Two opposed racks in a gripper are driven by one small gear on a gearhead's shaft. The gear is to be designed from these facts, measured from the centre of its lower face, z up:

- Shaft: 4 mm, with a flat 1.5 mm from the axis, ending at z 4.4. The gear is pushed on from the shaft's end.
- Racks: module 0.5, 20 degrees, pitch lines 5 mm either side of the axis, teeth from z 0.3 to 4.3, with a 0.8 mm chamfer on their lower ends. They are lowered over the gear from above.
- Room: radius 6 mm, ceiling at z 4.7, a fixed face 1.1 mm below the gear.
- Torque 0.2 N m, 0.3 at peak, shared equally by the racks; 360 degrees/s, reversing, greased.
- Yearly need: 800.

Pitch lines 5 mm from the axis and module 0.5 give 20 teeth, enough to avoid undercut at 20 degrees. The tips reach 11 mm across and clear the room by 0.5 mm all round.

At peak each rack takes 0.3 / (2 x 0.005) = 30 N. Over the 2.5 mm of full tooth that meets the rack's full teeth, that is about 75 MPa at the root, so wear decides the material: 16MnCr5, case-hardened. The blank is turned, the flatted bore broached, the teeth hobbed, and both faces ground.

The gear is 4.4 mm high. It overlaps the full height of the racks and stays 0.3 mm below the ceiling. Its teeth are thinned by 0.04 mm for backlash. A 0.8 mm chamfer on their upper ends guides the racks into mesh.

The bore is 0.03 mm larger than the shaft to leave room for adhesive, and the flat gives a positive drive. A wide countersink below helps the gear onto the shaft. Between bore and tooth roots at least 2 mm of metal remains.

The part in CadQuery (millimetres):

```python
"""Pinion."""

import math
import cadquery as cq

LEAD_IN = 0.3
MODULE, TEETH, PRESSURE_ANGLE, BACKLASH = 0.5, 20, 20, 0.04
PINION_W = 4.4
TOOTH_LEAD = 0.8  # chamfer on the tooth ends that slide into mesh
SHAFT_D = 4
SHAFT_FLAT = 3.5
SHAFT_PLAY = 0.03
PITCH_R = MODULE * TEETH / 2
TOOTH_PITCH = math.pi * MODULE


def drilled(body, d, depth, lead=LEAD_IN):
    """A hole with a lead-in, from below."""
    below = cq.Workplane(cq.Plane((0, 0, 0), (1, 0, 0), (0, 0, -1)))
    return body.copyWorkplane(below).cskHole(d, d + 2 * lead, 90, depth)


angle = math.radians(PRESSURE_ANGLE)
base_r, root_r, tip_r = PITCH_R * math.cos(angle), PITCH_R - 1.25 * MODULE, PITCH_R + MODULE


def flank(r, side):
    roll = math.acos(min(base_r / r, 1))
    turn = (TOOTH_PITCH / 2 - BACKLASH) / (2 * PITCH_R) + math.tan(angle) - angle - math.tan(roll) + roll
    return (r * math.cos(turn), side * r * math.sin(turn))


radii = [base_r + (tip_r - base_r) * k / 5 for k in range(6)]
tooth = (
    cq.Workplane("XY")
    .lineTo(*flank(base_r, -1))
    .spline([flank(r, -1) for r in radii[1:]], includeCurrent=True)
    .threePointArc((tip_r, 0), flank(tip_r, 1))
    .spline([flank(r, 1) for r in radii[-2::-1]], includeCurrent=True)
    .close()
    .extrude(PINION_W)
)

pinion = cq.Workplane("XY").circle(root_r).extrude(PINION_W)
for k in range(TEETH):
    pinion = pinion.union(tooth.rotate((0, 0, 0), (0, 0, 1), k * 360 / TEETH))

# lead-in on the teeth's upper ends
lead_in = (
    cq.Workplane("XZ")
    .polyline([
        (tip_r - TOOTH_LEAD, PINION_W),
        (tip_r + TOOTH_LEAD, PINION_W - 2 * TOOTH_LEAD),
        (tip_r + TOOTH_LEAD, PINION_W),
    ])
    .close()
    .revolve(360, (0, 0, 0), (0, 1, 0))
)

# the gearhead's flatted 4 mm shaft, with room for the adhesive
shaft = (
    cq.Workplane("XY")
    .circle((SHAFT_D + SHAFT_PLAY) / 2)
    .extrude(PINION_W)
    .cut(
        cq.Workplane("XY")
        .box(SHAFT_D, SHAFT_D, PINION_W, centered=(True, True, False))
        .translate((SHAFT_FLAT + SHAFT_PLAY / 2, 0, 0))
    )
)

pinion = pinion.cut(lead_in).cut(shaft)
pinion = drilled(pinion, SHAFT_D - 2 * (SHAFT_D - SHAFT_FLAT), PINION_W, SHAFT_D - SHAFT_FLAT + LEAD_IN)

result = pinion
```
